- One of two parallel plates that make up the short link of a robot's linkage.
- Each plate joins two bearing hubs, 85 mm outside, with their axes 300 mm apart. The hubs are steel and are welded in.
- The hubs turn inside forks with 120 mm between them. The two plates sit symmetrically, with inner faces 35 mm either side of the middle.
- The link is pinned at both ends, so it is only pushed and pulled along its centre line: up to 34 kN for the pair when the drive peaks with the arm drawn in. A rare hard stop may triple that.
- The load reverses at every carton, ten times a minute, two shifts a day.
- 300 a year.

A link pinned at both ends needs no depth against bending, so a flat plate does. Each one takes 17 kN. I cut it from 10 mm S355 with a waist 66 mm wide, where the stress is 17,000/660 = 26 MPa, or about 80 in a rare hard stop. That is low on purpose, as the load reverses millions of times a year and the welds are the weak point.

The ends are round, 52 mm in radius, about holes of 85.2 mm. The 0.2 mm lets the hubs slip in for welding. Only 9.4 mm of plate remains round each hole, but the welded hub closes the ring and shares the load.

Where waist meets head, 30 mm fillets avoid a notch. Each plate's outer face lies 45 mm from the middle, 15 mm inside the fork. The laser cuts the whole outline, and the bearing seats are bored in the hubs after welding.

The model, in OpenSCAD:

```openscad
// Link web.

$fn = 192;

CE = 300;
HUB_D = 85;
WELD_GAP = 0.2;
LINK_T = 10;
LINK_R = 52;
LINK_WAIST = 66;
WAIST_FILLET = 30;

// Round holes, to be cut from a profile
module holes(points, d) {
    for (p = points)
        translate(p) circle(d = d);
}

module outline() {
    // Fillet the inner corners where the waist meets the round ends
    offset(r = -WAIST_FILLET) offset(delta = WAIST_FILLET) {
        for (x = [0, CE])
            translate([x, 0]) circle(r = LINK_R);
        translate([0, -LINK_WAIST / 2]) square([CE, LINK_WAIST]);
    }
}

linear_extrude(height = LINK_T)
    difference() {
        outline();
        holes([[0, 0], [CE, 0]], HUB_D + WELD_GAP);
    }
```
